- Endless track for one side of a small crawler that pulls trailers over concrete, gravel and wet grass.
- Datum: the line through both axles, 67 mm above the ground.
- Two driven wheels, axles 410 mm apart, adjustable by 2 mm either way. Each has 34 grooves at 10 mm pitch, 2.7 mm deep, 6.6 wide at the mouth and 4.6 at the floor, in a surface of 53.2 mm radius.
- Guide flanges stand 147 mm apart and reach 61 mm radius.
- Between the wheels, four rollers, 32 mm in diameter and 142 mm wide, run on the tooth tips of the lower run and press it to the ground. Their axes lie 34.7 mm below the datum, 48.5 and 136.5 mm either way from the track's middle.
- Pull: 1,450 N. Weight on it: 1,660 N in normal use.
- It scrubs sideways when the crawler turns on the spot.
- Outdoors all year; 2,000 a year.

The pull must not stretch the tooth pitch, so natural rubber is moulded round a bought sleeve of aramid cords, 143 mm wide. The cords lie on the pitch line at 54.1 mm radius, where bending hardly changes their length. The loop measures 2 × 410 + 340 = 1,160 mm, or 116 teeth. Each tooth is 2.5 mm high and 5.3 wide at its root, so it enters the groove freely and does not bottom.

At 146 mm wide it has 0.5 mm to each flange. Lugs 9 mm high bring the outside to 67 mm radius. They taper from 13 to 8 mm, which helps them leave the mould and shed dirt.

There are 45 rows of three unequal lugs. Every third row is reversed, so no gap runs straight round the track and sideways grip is shared. About 16 rows stand on the ground at once, with a mean pressure near 0.11 MPa on their tops.

The model, in build123d:

```python
"""Track. Drawn and moulded as it lies on its wheels"""

import functools
import math
from build123d import *

WHEEL_Y = 205
AXLE_Z = 67
TRACK_W = 146
BELT_PITCH, DRUM_TEETH = 10, 34
BELT_TOOTH, BELT_TOOTH_H = (5.3, 3.5), 2.5  # root and tip width, T10 to DIN 7721
BELT_LENGTH = 4 * WHEEL_Y + DRUM_TEETH * BELT_PITCH
DRUM_R, BELT_R = 53.2, 58
CORD_W, CORD_T, CORD_R = 143, 1, DRUM_TEETH * BELT_PITCH / (2 * math.pi)  # the cords lie on the pitch line
LUG_ROWS, LUG_ROOT, LUG_TOP, LUG_END = 45, 13, 8, 1
LUG_LENGTHS, LUG_GAP = (38, 35, 51.5), 10.5  # every third row runs the other way


def both_sides(half):
    """A closed outline from its right half."""
    return [*half, *((-x, y) for x, y in reversed(half))]


def on_belt(run, radius):
    """The place in the track's side view at that run along the pitch line from the top's middle; its Y points outward."""
    half, bend = BELT_LENGTH / 2, DRUM_TEETH * BELT_PITCH / 2
    lap, along = divmod((run + WHEEL_Y) % BELT_LENGTH, half)
    wrap = 180 * max(along - 2 * WHEEL_Y, 0) / bend
    return Rot(0, 0, 180 * lap) * Pos(min(along - WHEEL_Y, WHEEL_Y), 0) * Rot(0, 0, -wrap) * Pos(0, radius)


@functools.cache
def track_outside():
    sink, height = 1, AXLE_Z - BELT_R
    lugs = []
    for length in LUG_LENGTHS:
        with BuildPart() as lug:
            with BuildSketch(Plane.XZ.offset(sink)):
                Rectangle(LUG_ROOT + (LUG_ROOT - LUG_TOP) * sink / height, length)
            with BuildSketch(Plane.XZ.offset(-height)):
                Rectangle(LUG_TOP, length - 2 * LUG_END)
            loft()
        lugs.append(lug.part)
    span = sum(LUG_LENGTHS) + 2 * LUG_GAP
    middles = [sum(LUG_LENGTHS[:k]) + k * LUG_GAP + length / 2 - span / 2 for k, length in enumerate(LUG_LENGTHS)]
    with BuildPart() as outside:
        with BuildSketch():
            SlotCenterToCenter(2 * WHEEL_Y, 2 * BELT_R)
        extrude(amount=TRACK_W / 2, both=True)
        add([on_belt(row * BELT_LENGTH / LUG_ROWS, BELT_R) * Pos(0, 0, z if row % 3 == 2 else -z) * lug for row in range(LUG_ROWS) for lug, z in zip(lugs, middles)])
    return outside.part


def tooth_form(widths, height):
    """A belt tooth or a drum groove, pointing to -Y and running on a little past its root."""
    root, tip = widths[0] / 2, widths[1] / 2
    with BuildSketch() as form:
        Polygon(*both_sides([(tip, -height), (root + (root - tip) * 0.5 / height, 0.5)]), align=None)
    return form.sketch


@functools.cache
def track_inside():
    tooth = tooth_form(BELT_TOOTH, BELT_TOOTH_H)
    with BuildSketch() as inside:
        SlotCenterToCenter(2 * WHEEL_Y, 2 * DRUM_R)
        add([on_belt((k + 0.5) * BELT_PITCH, DRUM_R) * tooth for k in range(BELT_LENGTH // BELT_PITCH)], mode=Mode.SUBTRACT)
    return inside.sketch


def make_cord_sleeve():
    """Stands on the mould's floor, so it reaches the track's inner edge"""
    with BuildPart() as sleeve:
        with BuildSketch(Plane.XY.offset(-TRACK_W / 2)):
            SlotCenterToCenter(2 * WHEEL_Y, 2 * CORD_R + CORD_T)
            SlotCenterToCenter(2 * WHEEL_Y, 2 * CORD_R - CORD_T, mode=Mode.SUBTRACT)
        extrude(amount=CORD_W)
    return sleeve.part


outside, inside, sleeve = track_outside(), track_inside(), make_cord_sleeve()
with BuildPart() as track:
    add(outside)
    extrude(inside, amount=TRACK_W, both=True, mode=Mode.SUBTRACT)
    add(sleeve, mode=Mode.SUBTRACT)

result = track.part
```
